In this lifting cylinder the piston stands still and a tube slides 30 mm over it, acting as pressure barrel for a 40 mm piston seal at up to 1 MPa and as the guide, with 840 N on each guide strip. With the tube down and heights taken from the base's top face, the table it carries lies at 61.5 mm, held by six M5 × 20 screws that reach 17.2 mm down on a 28 mm radius, placed by two 3 × 8 mm dowels at 36 mm radius and sealed by a 44 × 1.5 mm O-ring; a 90 mm guide strip in the body bears on it at 54 mm, and a 4 × 1.5 mm strip on its own lower end runs in a 91 mm bore; a cover 10 mm high, with a 46.87 mm body and a 49.8 mm flange, closes it from 8.5 mm up, and two opposite 9.95 mm pins, midway between screws at 35 mm radius, reach 43.7 mm; their 14 mm holders stand 0.7 mm high. The bumper at the lower stop gives up to 1 mm. The tube must weigh under 1 kg, carry 5 × 10 mm magnets for sensors on any of four sides, and be made 2,000 times a year.

The tube has to be thick enough for pins and screws, yet light, so I turn it from 6061-T6. Black hard anodising and polishing give the upper strip and the piston seal a hard running face. It is 60.5 mm long and stops 1 mm above the base.

The outside, bore, strip groove and cover seat are turned in one chucking to keep them concentric. The cover's flange enters a 50 mm bore and its body a 47 mm seat. A standard retaining ring holds it, with 5.35 mm of metal below the groove.

Lined bushes, 10 mm long, guide the pins. The blind holes above them end 45 mm up the tube and are vented by small cross holes. Each table screw passes 8 mm of clearance bore before its thread, so it stretches over 10.8 mm and holds its preload better. Four magnet pockets open downward, one toward each side.

The model, in CadQuery:

```python
"""Guide tube. Heights from its lower end, which is 1 mm above the base's top face when the tube is down."""

from math import cos, radians, sin, tan
import cadquery as cq

BORE = 40
EDGE = 0.3  # broken edges
LEAD = 0.5  # lead-in chamfers
RAMP = 1.5  # length of the lead-in that a seal passes
CARBIDE_POINT, HSS_POINT = 140, 118
HARD_COAT, CLEAR_COAT = 0.03, 0.01  # anodising: half grows outward, so a diameter changes by one thickness
M5 = (5, 0.8, 4.2)
M5_SEAT = (5.5, 9.5, 5.2)
M5_DEPTHS = (19, 22)
DOWEL_TIGHT, DOWEL_DRILL = 2.98, 2.8
DOWEL_REAMED, DOWEL_DRILLED = 4.3, 5
TABLE_SCREW_R, TABLE_SCREWS = 28, 6
TABLE_SCREW_RELIEF = 8  # clearance bore over each thread in the tube: a screw stretches over two diameters and keeps its preload
TABLE_DOWEL_R = 36
TABLE_GAP = 1.5  # between table and body, closed
BODY_H = 60
BODY_BORE = 91
CORD, GLAND_W, GLAND_DEPTH = 1.5, 2, 1.15
TUBE_RING_ID = 44
TUBE_D, TUBE_PLAY = 90, 0.04  # play in each band, after anodising
TUBE_GAP = 1  # over the base, closed
TUBE_L = BODY_H + TABLE_GAP - TUBE_GAP
SEAT_D, COVER_Z, COVER_H = 47, 7.5, 10
SEAT_LEAD = 0.7  # ramp for the cover's O-ring, which passes clear of the circlip's groove
CLIP_BORE = 50
CLIP_D = 53
CLIP_GROOVE_W = 2.15
MAGNETS = 4
MAGNET_R, MAGNET_POCKET, MAGNET_DEPTH = 40.5, 5.1, 16.5
BREATHER_D, BREATHER_Z, BREATHER_DEPTH = 2, 13, 6  # vents a pin's blind hole
BAND_T = 1.5
BAND_GROOVE_W = 4.15
TUBE_BAND_Z = 1.2
TUBE_GROOVE_D = BODY_BORE - CLEAR_COAT - TUBE_PLAY - 2 * BAND_T - HARD_COAT
PIN_R, PIN_ANGLES = 35, (30, 210)
PIN_BUSH_D, PIN_BUSH_L = 12, 10  # ISO 3547 wrapped bush 10 x 12 x 10
PIN_HOLE, PIN_HOLE_DEPTH = 10.8, 45
HOLDER_ROOM_D, HOLDER_ROOM = 16, 1  # the tube clears a holder while the bumper gives
COVER_FLANGE_T = 2.5
SIDES = (-1, 1)  # either side of the axis


def polar(r, angle):
    return r * cos(radians(angle)), r * sin(radians(angle))


TUBE_SCREWS = [polar(TABLE_SCREW_R, k * 360 / TABLE_SCREWS) for k in range(TABLE_SCREWS)]
TABLE_DOWELS = [(0, side * TABLE_DOWEL_R) for side in SIDES]
PINS = [polar(PIN_R, angle) for angle in PIN_ANGLES]
MAGNET_PLACES = [polar(MAGNET_R, k * 360 / MAGNETS) for k in range(MAGNETS)]


def point_length(d, angle=CARBIDE_POINT):
    return d / 2 / tan(radians(angle / 2))


def turned(points):
    """A turned piece, from (radius, height) corners."""
    return cq.Workplane("XZ").polyline(points).close().revolve(360, (0, 0, 0), (0, 1, 0))


def groove(r0, r1, z, width):
    return turned([(r0, z), (r1, z), (r1, z + width), (r0, z + width)])


def holes(places, points):
    """The same turned hole at each place, from (radius, height) corners."""
    hole = turned(points).val()
    return cq.Workplane("XY").pushPoints(places).eachpoint(lambda loc: hole.moved(loc), True)


TUBE_R, BORE_R = (TUBE_D - TUBE_PLAY - HARD_COAT) / 2, (BORE + HARD_COAT) / 2
SEAT_Z, SHOULDER_Z = COVER_Z + COVER_FLANGE_T + EDGE, COVER_Z + COVER_H
TUBE_OUTSIDE = [(TUBE_R - EDGE, 0), (TUBE_R, EDGE), (TUBE_R, TUBE_L - RAMP), (TUBE_R - LEAD, TUBE_L)]
TUBE_INSIDE = [(CLIP_BORE / 2 + LEAD, 0), (CLIP_BORE / 2, LEAD), (CLIP_BORE / 2, SEAT_Z), (SEAT_D / 2 + SEAT_LEAD, SEAT_Z), (SEAT_D / 2, SEAT_Z + RAMP),
               (SEAT_D / 2, SHOULDER_Z), (BORE_R + EDGE, SHOULDER_Z), (BORE_R, SHOULDER_Z + EDGE), (BORE_R, TUBE_L - RAMP), (BORE_R + LEAD, TUBE_L)]
TOP_GLAND_R = TUBE_RING_ID / 2 + CORD - GLAND_W / 2

SCREW_HOLE = [
    (0, TUBE_L),
    (M5_SEAT[0] / 2 + EDGE, TUBE_L),
    (M5_SEAT[0] / 2, TUBE_L - EDGE),
    (M5_SEAT[0] / 2, TUBE_L - TABLE_SCREW_RELIEF),
    (M5[0] / 2, TUBE_L - TABLE_SCREW_RELIEF - point_length(M5_SEAT[0] - M5[0])),
    (M5[0] / 2, TUBE_L - M5_DEPTHS[0]),
    (M5[2] / 2, TUBE_L - M5_DEPTHS[0]),
    (M5[2] / 2, TUBE_L - M5_DEPTHS[1]),
    (0, TUBE_L - M5_DEPTHS[1] - point_length(M5[2])),
]
DOWEL_SEAT = [
    (0, TUBE_L),
    (DOWEL_TIGHT / 2 + EDGE, TUBE_L),
    (DOWEL_TIGHT / 2, TUBE_L - EDGE),
    (DOWEL_TIGHT / 2, TUBE_L - DOWEL_REAMED),
    (DOWEL_DRILL / 2, TUBE_L - DOWEL_REAMED),
    (DOWEL_DRILL / 2, TUBE_L - DOWEL_DRILLED),
    (0, TUBE_L - DOWEL_DRILLED - point_length(DOWEL_DRILL)),
]
PIN_SEAT = [
    (0, 0),
    (HOLDER_ROOM_D / 2, 0),
    (HOLDER_ROOM_D / 2, HOLDER_ROOM),
    (PIN_BUSH_D / 2 + LEAD, HOLDER_ROOM),
    (PIN_BUSH_D / 2, HOLDER_ROOM + LEAD),
    (PIN_BUSH_D / 2, HOLDER_ROOM + PIN_BUSH_L),
    (PIN_HOLE / 2, HOLDER_ROOM + PIN_BUSH_L),
    (PIN_HOLE / 2, PIN_HOLE_DEPTH),
    (0, PIN_HOLE_DEPTH + point_length(PIN_HOLE)),
]
MAGNET_HOLE = [
    (0, 0),
    (MAGNET_POCKET / 2 + EDGE, 0),
    (MAGNET_POCKET / 2, EDGE),
    (MAGNET_POCKET / 2, MAGNET_DEPTH),
    (0, MAGNET_DEPTH + point_length(MAGNET_POCKET)),
]
BREATHER = [
    (0, TUBE_R),
    (BREATHER_D / 2, TUBE_R),
    (BREATHER_D / 2, TUBE_R - BREATHER_DEPTH),
    (0, TUBE_R - BREATHER_DEPTH - point_length(BREATHER_D, HSS_POINT)),
]

tube = (
    turned(TUBE_OUTSIDE + TUBE_INSIDE[::-1])
    .cut(groove(TUBE_GROOVE_D / 2, TUBE_D / 2, TUBE_BAND_Z, BAND_GROOVE_W))
    .cut(groove(BORE / 2, CLIP_D / 2, COVER_Z - CLIP_GROOVE_W, CLIP_GROOVE_W))
    .cut(groove(TOP_GLAND_R - GLAND_W / 2, TOP_GLAND_R + GLAND_W / 2, TUBE_L - GLAND_DEPTH, GLAND_DEPTH))
    .cut(holes(TUBE_SCREWS, SCREW_HOLE))
    .cut(holes(TABLE_DOWELS, DOWEL_SEAT))
    .cut(holes(PINS, PIN_SEAT))
    .cut(holes(MAGNET_PLACES, MAGNET_HOLE))
)
for angle in PIN_ANGLES:
    tube = tube.cut(
        turned(BREATHER)
        .rotate((0, 0, 0), (0, 1, 0), 90)
        .rotate((0, 0, 0), (0, 0, 1), angle)
        .translate((0, 0, BREATHER_Z))
    )

result = tube
```
